The solar cells of a satellite's wing need a flat, light base on the front of each panel frame. It is also the front skin of a 15 mm honeycomb sandwich. Six a year.

Datum: the panel's middle; x along its length.
- Frame: 1,710 mm long. The side tubes' inner edges are at y = ±590 mm. The sheet is bonded to the side tubes and to the end tubes, which are 40 mm wide. It is also bonded to a lengthwise tube, 20 mm wide, whose middle is at y = 465 on three of the panels and at y = -465 on the other three. The honeycomb ends at that tube; the strip from there to the nearer side tube has none.
- Cells: three strings, each 1,610 x 385 mm, side by side at a pitch of 392 mm.
- Four clamp spools, 44 mm across, pass through at (748, ±428) and (-682, ±428).
- Leads of 2.5 mm come through at one end, 770 mm from the middle, at y = 0 and ±330. On two of the six panels the sheet lies half a turn round, so there they come through at its other end.
- At most 2 kg.

Two kilograms over some 2 m² sets the thickness. In aluminium 0.3 mm weighs 1.7 kg, and 0.4 mm would already be 2.2. So it is 0.3 mm 6061-T6. The honeycomb behind it gives the stiffness that such a sheet lacks. The strip without honeycomb spans only 115 mm between its two tubes. Sheet and cells weigh 1.8 kg/m² there, and at 10 g the strip bows about 0.5 mm.

It measures 1,700 x 1,210 mm. That laps 15 mm onto each side tube for the bond and stops 5 mm short of the frame's ends. The three strings take 1,169 mm of the width, so they fit with about 20 mm to spare on each side.

The spool holes are 44.1 mm, a close fit round the spools. The lead holes are 6 mm, and I put three at each end instead of three at one. The same sheet then serves the panels where it lies half a turn round.

A laser cuts outline and holes in one go, without a die and without pressing on the thin sheet.

CAD program (FreeCAD, mm):

```python
"""Substrate."""

import FreeCAD as App
import Part
from FreeCAD import Vector

GLUE = 0.1  # play of a bonded seat
HOLD_S = 715
HOLD_V = 428
WING_HALF = 650
ROOT_U, YOKE_U, PANEL_PITCH = 92, 980, 1750
RAIL = (30, 60)
SUBSTRATE_T = 0.3
SUBSTRATE_LAP = 15
STRING_LEAD = (770, 330)
SPOOL_R = 22
PIN_OFF = 20
HEAD = 20
PANEL_L = PANEL_PITCH - 2 * HEAD


def opposite(points):
    """The points, and the same again half a turn about z."""
    return [*points, *((-x, -y) for x, y in points)]


def four(x, y):
    return opposite([(x, y), (-x, y)])


STILE_HALF = WING_HALF - RAIL[1]
FOLD_OFF = PIN_OFF + YOKE_U - ROOT_U - PANEL_PITCH / 2  # of the folded panels' middle from the wing axis
SPOOLS = [(FOLD_OFF + s, v) for s, v in four(HOLD_S, HOLD_V)]  # in the inner and the outer panel; the middle one has them half a turn round
STRING_HOLES = [(end * STRING_LEAD[0], k * STRING_LEAD[1]) for end in (-1, 1) for k in (-1, 0, 1)]
PANEL_HOLES = (2 * SPOOL_R + GLUE, SPOOLS), (6, STRING_HOLES)

half_x = PANEL_L / 2 - 5
half_y = STILE_HALF + SUBSTRATE_LAP
sheet = Part.makeBox(2 * half_x, 2 * half_y, SUBSTRATE_T, Vector(-half_x, -half_y, 0))
holes = [
    Part.makeCylinder(d / 2, SUBSTRATE_T + 2, Vector(x, y, -1))
    for d, places in PANEL_HOLES
    for x, y in places
]

result = sheet.cut(holes)
Part.show(result)
```
